With the healthy hand, a wearer turns this part by 90 degrees to cut one finger of a therapy glove off from its air, against a grip of about 0.05 N m. Heights run from the air passage's axis: a greased silicone liner with a 5.2 mm bore and 2.4 mm ports lies from -2.9 to 2.8 mm in a 7.4 mm seat, below it is a 4.8 mm hole through a floor that ends at -3.9 mm, where a DIN 6799 ring of size 3.2 must hold the part in, and the housing's 10 mm rim is at 6.8 mm with two quarter-turn notches 2 mm deep. Identical valves stand 18.6 mm apart beside a manifold whose top is 6.5 mm up; pressure runs from +90 to -60 kPa, the wearer should see at a glance what is open, and 150,000 are needed a year.

Lever and plug are one piece, so the lever always shows where the passage points: along the tube is open. It is 26.6 mm long, so 0.05 N m takes 0.05 / 0.0133 = 3.8 N at its end. That length exceeds the pitch: two neighbours turned equally far touch at 77 degrees, but beside one at its 90 degree stop the next touches at 57. The 2.2 mm passage is already closed from about 50, so both are shut, the second with only 7 degrees to spare. Set to 75 degrees each, they clear one another and have 25 to spare.

The plug is 5.6 mm across in the 5.2 mm liner, and this squeeze both seals and holds the setting. A 7.2 mm collar closes the liner's room from above. Two lugs reach 1.75 mm into the housing's notches as stops. The stub below has a 3.2 mm groove for the ring.

I choose acetal because it slides well and is stiff enough for a thin stub. The hub is hollowed from above to even out the walls, with 1.3 mm left over the passage. Two slides in the injection mould form plug, groove and passage.

CAD program (CadQuery, mm):

```python
"""Valve lever. Open along the tube, shut from 50 degrees on. Neighbours turned equally far meet at 77 degrees; beside one at 90, the next meets it at 57."""

import math

import cadquery as cq

BARREL_R = 5
BARREL_Z = (-5.7, 6.8)
PLUG_D = 5.6
STUB_D = 4.6
AIR_D = 2.2
LINER_D = (5.2, 7.4)
LINER_Z = (-2.9, 2.8)
GLAND_TOP = 4.8  # the liner fills 85 % of the room under the plug's collar
GROOVE_D = 3.2
GROOVE_Z = (-4.7, -4)
LEVER_L, LEVER_W, LEVER_Z, HUB_D = 26.6, 4, (8, 12), 10.2
LUG_W = 2
NOTCH = 2


def turned_z(profile):
    """A solid of revolution about Z, from corners (r, z)."""
    return cq.Workplane("XZ").polyline(profile).close().revolve(360, (0, 0, 0), (0, 1, 0))


plug, stub, collar, end = PLUG_D / 2, STUB_D / 2, LINER_D[1] / 2 - 0.1, BARREL_Z[0] + 0.1
foot, shoulder = LINER_Z[0] + 0.1, GLAND_TOP
groove = [(stub, GROOVE_Z[0]), (GROOVE_D / 2, GROOVE_Z[0]), (GROOVE_D / 2, GROOVE_Z[1]), (stub, GROOVE_Z[1])]

# the arms run into the hub with fillets, each tangent to the arm's side and the hub's circle
fillet_r = 2
side, hub = LEVER_W / 2, HUB_D / 2
tip_y = LEVER_L / 2 - side
fillet_x = side + fillet_r
fillet_y = math.sqrt((hub + fillet_r) ** 2 - fillet_x**2)
hub_x, hub_y = (c * hub / (hub + fillet_r) for c in (fillet_x, fillet_y))

lever = (
    cq.Workplane("XY", origin=(0, 0, LEVER_Z[0]))
    .moveTo(side, fillet_y)
    .lineTo(side, tip_y)
    .tangentArcPoint((-side, tip_y), relative=False)
    .lineTo(-side, fillet_y)
    .tangentArcPoint((-hub_x, hub_y), relative=False)
    .threePointArc((-hub, 0), (-hub_x, -hub_y))
    .tangentArcPoint((-side, -fillet_y), relative=False)
    .lineTo(-side, -tip_y)
    .tangentArcPoint((side, -tip_y), relative=False)
    .lineTo(side, -fillet_y)
    .tangentArcPoint((hub_x, -hub_y), relative=False)
    .threePointArc((hub, 0), (hub_x, hub_y))
    .tangentArcPoint((side, fillet_y), relative=False)
    .close()
    .extrude(LEVER_Z[1] - LEVER_Z[0], taper=1)
    .faces(">Z")
    .edges()
    .fillet(0.5)
)
stem = turned_z([(0, end), (stub, end), *groove, (stub, foot), (plug - 0.2, foot), (plug, foot + 0.5), (plug, shoulder), (collar, shoulder), (collar, LEVER_Z[0]), (0, LEVER_Z[0])])
lug = (
    cq.Workplane("XY", origin=(0, 0, LEVER_Z[0]))
    .rect(LUG_W, 2 * BARREL_R - 0.2)
    .extrude(BARREL_Z[1] - NOTCH + 0.25 - LEVER_Z[0])
)
air = cq.Workplane("XZ").circle(AIR_D / 2).extrude(BARREL_R, both=True)
bore = turned_z([(0, 2.4), (1.6, 2.4), (2.1, LEVER_Z[1]), (0, LEVER_Z[1])])

result = lever.union(stem).union(lug).cut(air).cut(bore)
```
